Two lamps on a servo's circuit board must be visible from the side and from the back. Design the piece that fills the opening and spreads their light.

Datum: middle of the back face, z into the unit. The lamps sit under the board at x -16.6, y ±7.6; the board's underside is at z 7.5. Three solder tails of the motor's socket, 0.25 mm thick in x, come down to z 5.9 at x -17, y 0 and ±2. The opening in the side wall, at x -20, is 20 mm wide and reaches z 6. In the back it is also 20 mm wide and reaches in to x -16, but only to x -17.1 over the middle 9.6 mm; flanks at 45° join the two depths. The corners of the opening, at the side and in the back, have 1 mm radii. Both housing halves have 1.4 mm walls and part at z 3.4. The piece drops into the lower half from inside, before the halves close, and must stay put without screws or adhesive. Indoor use, finger pressure only. 5,000 a year; tools open in one pull.

Milky polycarbonate spreads the light, and moulding gives the stepped outline in one shot. The visible faces follow the opening with 0.1 mm a side.

The halves themselves hold it. A flange 1 mm thick lies on the inside of the back and reaches at least 1 mm past the opening, so the lens can't fall outward. A lip 12 mm wide rises to z 7, 1 mm above the opening's top, behind the upper half's wall. It stops the lens from tipping out at the side. It is 1.1 mm thick, which leaves 0.3 mm to the bare solder tails.

Two pipes, 2 mm wide, stand at y ±7.6 and rise to z 5.9 under the lamps. They lead the light into the outer wall, which is 1.8 mm thick. Every rib and wall is drafted along z, so the tool opens straight, and the gate can hide on the flange.

The model, in FreeCAD:

```python
"""Lamp lens. It fills its notch in both shells. Its flange lies behind the lower shell's rim and its lip behind the upper shell's wall; two pipes rise to the lamps."""

import math
import FreeCAD as App
import Part
from FreeCAD import Vector

LEAD_IN = 0.3
BODY = 40
WALL = 1.4
DRAFT, WALL_DRAFT, BACK_DRAFT = 1, 0.6, 1.5
FIT = 0.1  # between mouldings, a side
SEAM_Z = 3.4
EDGE_R = 0.5
LENS_W, LENS_Z, LENS_R = 20, 6, 1
LENS_LOBE_X, LENS_WAIST_X, LENS_WAIST_W = -16, -17.1, 9.6
LENS_FLANGE, LENS_FLANGE_T, LIGHT_PIPE_W = 1, 1, 2
LENS_T, LENS_LIP_W, LENS_LIP_T, LENS_LIP_H = 1.8, 12, 1.1, 1.1
LAMP_X, LAMP_Y = -16.6, 7.6
HALF = BODY / 2


def lean(height, angle=DRAFT):
    return height * math.tan(math.radians(angle))


def outline(corners, z, inset=0.0):
    """Closed wire at height z round counter-clockwise corners (x, y, radius), moved inwards by inset."""
    ends, arcs = [], []
    for i, (x, y, r) in enumerate(corners):
        before, after = corners[i - 1], corners[(i + 1) % len(corners)]
        u = Vector(x - before[0], y - before[1], 0).normalize()
        v = Vector(after[0] - x, after[1] - y, 0).normalize()
        n1, n2 = Vector(-u.y, u.x, 0), Vector(-v.y, v.x, 0)
        p = Vector(x, y, z) + (n1 + n2) * (inset / (1 + n1.dot(n2)))
        if r == 0:
            ends.append((p, p))
            arcs.append(None)
            continue
        r += -inset if u.cross(v).z > 0 else inset
        half = u.getAngle(v) / 2
        start, end = p - u * (r * math.tan(half)), p + v * (r * math.tan(half))
        middle = p + (v - u).normalize() * (r / math.cos(half) - r)
        ends.append((start, end))
        arcs.append(Part.Arc(start, middle, end).toShape())
    edges = []
    for i, arc in enumerate(arcs):
        if arc:
            edges.append(arc)
        edges.append(Part.LineSegment(ends[i][1], ends[(i + 1) % len(ends)][0]).toShape())
    return Part.Wire(edges)


def drafted(corners, height, angle):
    """Solid from the outline at z = WALL, up or down by height; it narrows away from there."""
    return Part.makeLoft([outline(corners, WALL), outline(corners, WALL + height, lean(abs(height), angle))], True, True)


def drafted_box(x, length, width, height, angle, y=0):
    """Drafted block that stands on z = WALL, from x on and centred on y."""
    d = lean(height, angle)
    box = Part.makeWedge(x, 0, -width / 2, -width / 2 + d, x + d,
                         x + length, height, width / 2, width / 2 - d, x + length - d)
    box.rotate(Vector(0, 0, 0), Vector(1, 0, 0), 90)
    box.translate(Vector(0, y, WALL))
    return box


def lens_plan(back_x, shrink=0.0):
    """Outline of the lamp lens in the back face, from back_x inwards."""
    slope = LENS_LOBE_X - LENS_WAIST_X
    r = LENS_R - shrink
    side = [(back_x, LENS_W / 2 - shrink, 0), (LENS_LOBE_X - shrink, LENS_W / 2 - shrink, r),
            (LENS_LOBE_X - shrink, LENS_WAIST_W / 2 + slope + shrink / 2, r), (LENS_WAIST_X - shrink, LENS_WAIST_W / 2 + shrink / 2, r)]
    return [(x, -y, r) for x, y, r in side] + side[::-1]


face_x, inner_x, height = -HALF + FIT / 2, -HALF + WALL + lean(SEAM_Z - WALL, BACK_DRAFT) + FIT / 2, LENS_Z - FIT - WALL

lip = drafted_box(inner_x, LENS_LIP_T, LENS_LIP_W, height + LENS_LIP_H, WALL_DRAFT)
top = [e for e in lip.Edges if e.CenterOfMass.z > WALL + height + LENS_LIP_H - 0.01]
lip = lip.makeChamfer(LEAD_IN, [min(top, key=lambda e: e.CenterOfMass.x)])

wall = drafted_box(face_x, LENS_T, LENS_W - 2 * FIT, height, WALL_DRAFT)
top_ends = [e for e in wall.Edges
            if e.CenterOfMass.z > WALL + height - 0.01 and abs(e.CenterOfMass.y) > 1]
wall = wall.makeFillet(LENS_R - FIT, top_ends)

lens = drafted(lens_plan(face_x, FIT), -WALL, BACK_DRAFT)
bottom = [e for e in lens.Edges if e.CenterOfMass.z < 0.01]
lens = lens.makeFillet(EDGE_R, [min(bottom, key=lambda e: e.CenterOfMass.x)])

flange_x, flange_y = LENS_LOBE_X + LENS_FLANGE, LENS_W / 2 + LENS_FLANGE
flange = drafted([(inner_x, -flange_y, EDGE_R), (flange_x, -flange_y, EDGE_R),
                  (flange_x, flange_y, EDGE_R), (inner_x, flange_y, EDGE_R)], LENS_FLANGE_T, DRAFT)

pipes = [drafted_box(inner_x - FIT, LAMP_X + LIGHT_PIPE_W / 2 - inner_x + FIT, LIGHT_PIPE_W, height, DRAFT, y)
         for y in (-LAMP_Y, LAMP_Y)]

result = lens.multiFuse([wall, lip, flange] + pipes).removeSplitter()
Part.show(result)
```
